A grinder's automatic down-feed runs through a small spur pair in a closed, greased box. Please design the large wheel.

It sits on a clutch hub. From the hub's flange face, the 40 mm seat is 33 mm long, with a fixed key 12 mm wide from 5 to 30 mm that stands 3 mm proud. The motor's pinion has 24 teeth of module 1.5 and lies at 8 to 27 mm, with 108 mm between the axes.

The wheel turns at no more than 7 rpm. It carries 47 N m continuously and 90 N m at a stall. Feed steps are small, so lost motion should be low. Twenty-five a year are needed.

With 108 mm centres and module 1.5 the pair has 144 teeth, which leaves 120 for this wheel: a reduction of 5.

It is 15 mm wide and lies 2 mm inside the pinion's face at each side, so small errors in placing do not shorten the contact. At a stall the tooth force is 90 / 0.09 = 1 kN, and the root stress about 1,000 / (15 × 1.5 × 0.44) = 101 MPa. The key's flank sees 90 / 0.02 = 4.5 kN on 15 × 3 mm, 100 MPa.

Quenched and tempered 42CrMo4 takes both. At 7 rpm in grease the teeth need no hardening, which also avoids distortion in a thin wheel. I thin them by only 0.1 mm for backlash, to keep lost motion small.

A flat disc without a hub is enough. It is turned from bar, the keyway is broached through the 40 mm bore, and the teeth are hobbed.

The seat has no shoulder to keep the wheel at its place, 10 mm from the flange face. With a bore of the seat's own 40 mm it could wander, and after 2 mm it would begin to leave the pinion's face. So the bore is a light press fit, 0.005 to 0.025 mm smaller than the seat as measured; the program draws it at 39.985 mm, for a seat of 40.000. Spur teeth give no end thrust, so that holds it. A 10 mm gauge against the flange sets the place as the wheel is pressed on.

CAD program (CadQuery, mm):

```python
"""Slow gear, about the y axis. The clutch hub's flange face is at y = -405, and its seat runs from there toward +y."""

import math
import cadquery as cq

SLOW_M = 1.5
SLOW_GEAR_TEETH = 120
SLOW_Y = (-395, -380)
KEYS = {40: (12, 8, 5)}  # DIN 6885: wide, high, deep
PRESS = 0.015  # on the diameter; finish the bore 0.005 to 0.025 smaller than the seat as measured


def keyed_bore(span, d):
    """A bore along y, a light press fit on a seat of diameter d, with a keyway at its top."""
    wide, high, deep = KEYS[d]
    length = span[1] - span[0]
    bore = cq.Workplane("XZ", origin=(0, span[0], 0)).circle((d - PRESS) / 2).extrude(-length)
    keyway = cq.Workplane("XY", origin=(0, span[0], d / 2 - deep)).box(
        wide, length, high + 0.3, centered=(True, False, False)
    )
    return bore.union(keyway)


def gear(plane, module, teeth, phase=0, backlash=0.2):
    """Involute teeth of 20 degrees, the middle of one at the angle phase."""
    pitch = module * teeth / 2
    base, root, tip = pitch * math.cos(math.radians(20)), pitch - 1.25 * module, pitch + module

    def involute(r):
        a = math.acos(min(base / r, 1))
        return math.tan(a) - a

    def half(r):
        return (math.pi * module / 2 - backlash) / (2 * pitch) + involute(pitch) - involute(r)

    def spot(r, k, side):
        angle = math.radians(phase + k * 360 / teeth) + side * half(r)
        return (r * math.cos(angle), r * math.sin(angle))

    radii = [root + (tip - root) * f for f in (0, 0.12, 0.35, 0.65, 1)]
    profile = plane.moveTo(*spot(root, 0, -1))
    for k in range(teeth):
        profile = (
            profile.spline([spot(r, k, -1) for r in radii[1:]], includeCurrent=True)
            .threePointArc(spot(tip, k, 0), spot(tip, k, 1))
            .spline([spot(r, k, 1) for r in radii[-2::-1]], includeCurrent=True)
            .threePointArc(spot(root, k + 0.5, 0), spot(root, k + 1, -1))
        )
    return profile.close()


wheel = gear(
    cq.Workplane("XZ", origin=(0, SLOW_Y[0], 0)), SLOW_M, SLOW_GEAR_TEETH, 90, 0.1
).extrude(SLOW_Y[0] - SLOW_Y[1])
wheel = wheel.cut(keyed_bore(SLOW_Y, 40))

result = wheel
```
